The destination gripper holds a microplate, brings it in face up and turns it face down. Your part is the backbone between its turning shaft and the plate's nest.

Take the middle of the plate's rear edge as zero. The shaft lies under the middle, with a flat 14 mm wide from 5 to 67 mm behind zero. The nest, a plastic frame 152 mm wide, sits on top from 99 mm ahead to 10 mm behind. A jaw guide, 142 mm wide, stands on top from 33 to 57 mm behind. The shaft's bearing block starts at 79 mm. Two fixed stop pins, 17 mm to each side of the middle, reach forward from it to 68 mm; your part must turn clear of them.

The gripper passes a window 157 mm wide. Two ledges in it, from 68 mm outward on each side, must catch your part when it rolls. With the gripper out for loading, they lie 57 to 63 mm behind zero.

A hand may press 50 N anywhere on the plate, which reaches 85 mm ahead. A 0.4 N·m motor does the turning, so watch the weight. Ethanol is used for cleaning. Yearly need: 200.

A flat plate joins all these pieces with the least height, so the carrier is laser-cut from 4 mm stainless 304, then tapped and passivated. It is 152 x 165 mm. That leaves 2.5 mm to the window on each side, and its edges reach 8 mm over the ledges.

An opening of 120 x 78 mm under the plate takes off 12 x 7.8 x 0.4 x 7.9 = 296 g that the motor would otherwise have to turn. Side bars 16 mm wide remain.

The worst case is a press on a front corner, carried by one bar: 50 x 82 / (16 x 4² / 6) = 96 MPa. At 3 mm thickness it would be 171 MPa. That bar alone would sag 50 x 82³ / (3 x 193,000 x 85) = 0.56 mm; aluminium of the same size would sag nearly three times as far. The real sag, with the nest helping, is to be tested.

Two M4 screws hold it on the shaft's flat. Nest and jaw guide screw into threads in the plate.

The part in build123d (millimetres):

```python
"""Carrier."""

from functools import cache
from build123d import *

X, Y, Z = Vector(1, 0, 0), Vector(0, 1, 0), Vector(0, 0, 1)
CUT = Mode.SUBTRACT
CLEAR = {3: 3.4, 4: 4.5, 5: 5.5, 8: 9}


def pm(half, middle=0):
    return middle - half, middle + half


def grid(us, vs):
    return [(u, v) for u in us for v in vs]


NEST_Y = -42.4
GUIDE_SCREWS = grid(pm(62), [45])
CARRIER_HALF, CARRIER_FRONT, CARRIER_REAR, CARRIER_T = 76, -99, 66, 4
NEST_SCREWS, SHAFT_SCREWS = [*grid(pm(56), [-92.5]), *grid(pm(70.5), [-30])], grid([0], (18, 28))


def on(point, way=Z, across=None):
    return Location(Plane(point, x_dir=across or (Y if way.X else X), z_dir=way))


def up(points, z):
    return [on((x, y, z)) for x, y in points]


def rect(us, vs, r=0, mode=Mode.ADD):
    with Locations((sum(us) / 2, sum(vs) / 2)):
        size = abs(us[1] - us[0]), abs(vs[1] - vs[0])
        RectangleRounded(*size, r, mode=mode) if r else Rectangle(*size, mode=mode)


def slab(plane, us, vs, r, thick, mode=Mode.ADD, taper=0):
    with BuildSketch(plane) as outline:
        rect(us, vs, r)
    extrude(outline.sketch, thick, taper=taper, mode=mode)


def holes(spots, d, depth=None):
    with Locations(*spots):
        Hole(d / 2, depth)


@cache
def make_carrier():
    with BuildPart() as p:
        slab(Plane.XY, pm(CARRIER_HALF), (CARRIER_FRONT, CARRIER_REAR), 6, -CARRIER_T)
        slab(Plane.XY, pm(60), pm(39, NEST_Y), 6, -CARRIER_T, CUT)
        holes(up(NEST_SCREWS, 0), 3)
        holes(up(GUIDE_SCREWS, 0), 4)
        holes(up(SHAFT_SCREWS, 0), CLEAR[4])
    return p.part


result = make_carrier()
```
